Design the corner piece between a microphone's swivel and its arm. Origin: where the two axes cross; pivot along +y, arm along +x.

- The pivot, a brass tube 6 mm outside and 3 inside with a groove, starts at y = 9 and leaves at y = 17. There a 0.3 mm washer, 12 mm across, separates us from the clip. It turns with us: a notch on its -z side, 76° wide and 5.1 mm in radius, lets our stop through.
- The clip has a round track, 5.1 mm in radius and 2.4 deep. Its stop tooth spans 45° at the floor and narrows 10° per mm towards us. We need 270° of swing, with our stop on the -z side, and 1 N m at its ends.
- The arm's tube, 7 mm outside and 4 inside, is bonded in from x = 4 to 14.
- The 2.2 mm cable turns the corner. A stop crimped on it late, 4.5 × 3 mm, bears on the pivot's end.
- A glued half shell, 11 mm outside and 1.25 thick, closes the -x side up to y = 14.9.

20,000 a year.

The pivot must never work loose, so the elbow is injection moulded round it, in PA6-GF30. The mould parts along the pivot, and a pin forms the arm's socket.

The body is an 11 mm rod with a ball end, which leaves 2.5 mm round the pivot on the closed side. The side towards -x is open: a 6 mm channel lets the cable be laid round the corner together with its stop. The stop is crimped on with the cable lifted out, since the channel leaves only 0.75 mm on each side of it for the jaws. A rib behind the stop leaves it 0.3 mm of play against the pivot's end. A 1 mm lip locates the cover.

The stop lug stands 2.5 mm high, so it clears the track's floor by 0.2 mm. It reaches 4.9 mm radius and spans 72° at its root, narrowing 10° per mm like the tooth; together they take 90° and leave 270°. Under 1 N m it carries 250 N at 4 mm radius, on 9.4 mm²: 27 MPa in shear.

The socket is 7.2 mm, opening to 7.4, for glue along 10 mm of tube.

The model, in CadQuery:

```python
"""Elbow."""

import math

import cadquery as cq

PLAY = 0.3
GLUE = 0.1  # play across a turned seat that is bonded; a moulded one has it on each side
DRAFT = 0.6
ELBOW_D, ELBOW_LEG, ELBOW_RING = 11, 17, 2
SOCKET_D, SOCKET_END = 10.2, 14
COVER_WALL, CHANNEL_R = 1.25, 3
LUG_R, LUG_H, LUG_ANGLE, LUG_AT = 4.9, 2.5, 72, 270  # stop lug for 1 N m, on the gate's side and so off the weld line
LUG_LEAN = 10  # degrees by which lug and tooth narrow in each mm from their roots
PIVOT_D, PIVOT_GRIP = 6, 8
PIVOT_GROOVE = (5.2, 4.5, 1.5)
STOP_L = 3
SLEEVE_D = 7
SLEEVE_GRIP = 10
SLEEVE_BORE = 4
SLEEVE_X = SOCKET_END - SLEEVE_GRIP
CABLE_D = 2.2


def sector(workplane, inner, outer, middle, angle):
    def at(r, degrees):
        return r * math.cos(math.radians(degrees)), r * math.sin(math.radians(degrees))

    start, end = middle - angle / 2, middle + angle / 2
    return (
        workplane.moveTo(*at(inner, start))
        .lineTo(*at(outer, start))
        .threePointArc(at(outer, middle), at(outer, end))
        .lineTo(*at(inner, end))
        .threePointArc(at(inner, middle), at(inner, start))
        .close()
    )


def stop_tooth(workplane, outer, middle, root, height):
    """A tooth beside the z axis, whose flanks lean in from the angle at its root."""
    inner = PIVOT_D / 2 - 0.5
    tooth = sector(workplane, inner, outer, middle, root).workplane(offset=height)
    return sector(tooth, inner, outer, middle, root - LUG_LEAN * height).loft()


def make_pivot():
    d, z, width = PIVOT_GROOVE
    groove = (
        cq.Workplane("XZ", origin=(0, hub + z, 0))
        .circle((PIVOT_D + 1) / 2)
        .circle(d / 2)
        .extrude(-width)
    )
    return (
        cq.Workplane("XZ", origin=(0, hub, 0))
        .circle(PIVOT_D / 2)
        .extrude(-(PIVOT_GRIP + LUG_H + 1))
        .cut(groove)
    )


def elbow_leg(r, length):
    """A rod along +y with a ball end about the origin."""
    return (
        cq.Workplane("XY")
        .moveTo(0, -r)
        .threePointArc((-r * math.sqrt(0.5), -r * math.sqrt(0.5)), (-r, 0))
        .lineTo(-r, length)
        .lineTo(0, length)
        .close()
        .revolve(360, (0, 0, 0), (0, 1, 0))
    )


def behind(x, y):
    """A block that reaches back from x and down from y."""
    return cq.Workplane("XY", origin=(x - ELBOW_D, y - 2 * ELBOW_LEG, 0)).box(
        ELBOW_D, 2 * ELBOW_LEG, 2 * ELBOW_D, centered=(False, False, True)
    )


hub = ELBOW_LEG - PIVOT_GRIP
cover_room = (
    behind(0, ELBOW_LEG - ELBOW_RING)
    .cut(elbow_leg(ELBOW_D / 2 - COVER_WALL - GLUE, ELBOW_LEG))
    .union(behind(-1, hub))  # leaves a lip for the cover
)

socket = cq.Workplane("YZ").circle(SOCKET_D / 2 + 0.1).extrude(SOCKET_END, taper=DRAFT)
elbow = (
    elbow_leg(ELBOW_D / 2, ELBOW_LEG)
    .union(socket)
    # the seam between leg and socket
    .edges(cq.selectors.BoxSelector((1, -7, -7), (8, 7, 7), boundingbox=True))
    .fillet(2.5)
    .faces(">X")
    .edges()
    .fillet(0.9)
)

channel = (
    cq.Workplane("YZ")
    .moveTo(0, CHANNEL_R)
    .lineTo(hub, CHANNEL_R)
    .lineTo(hub, -CHANNEL_R)
    .lineTo(0, -CHANNEL_R)
    .threePointArc((-CHANNEL_R, 0), (0, CHANNEL_R))
    .close()
    .extrude(-ELBOW_D)
)
elbow = elbow.cut(cover_room).cut(elbow_leg(CHANNEL_R, hub)).cut(channel)

# rib behind the cable stop
rib = sector(
    cq.Workplane("XZ", origin=(0, hub - STOP_L - PLAY, 0)),
    CABLE_D / 2 + PLAY, CHANNEL_R + 0.5, 0, 180,
).extrude(1)

sleeve = (
    cq.Workplane("XY")
    .polyline([
        (0, 0),
        (0, SLEEVE_BORE / 2 - 0.1),
        (SLEEVE_X, SLEEVE_BORE / 2),
        (SLEEVE_X, SLEEVE_D / 2 + GLUE),
        (SOCKET_END, SLEEVE_D / 2 + 2 * GLUE),
        (SOCKET_END, 0),
    ])
    .close()
    .revolve(360, (0, 0, 0), (1, 0, 0))
)

leg_end = cq.Workplane(cq.Plane(origin=(0, ELBOW_LEG, 0), xDir=(1, 0, 0), normal=(0, 1, 0)))
tooth = stop_tooth(leg_end, LUG_R, -LUG_AT, LUG_ANGLE, LUG_H)

result = elbow.union(rib).cut(sleeve).union(tooth).cut(make_pivot())
```
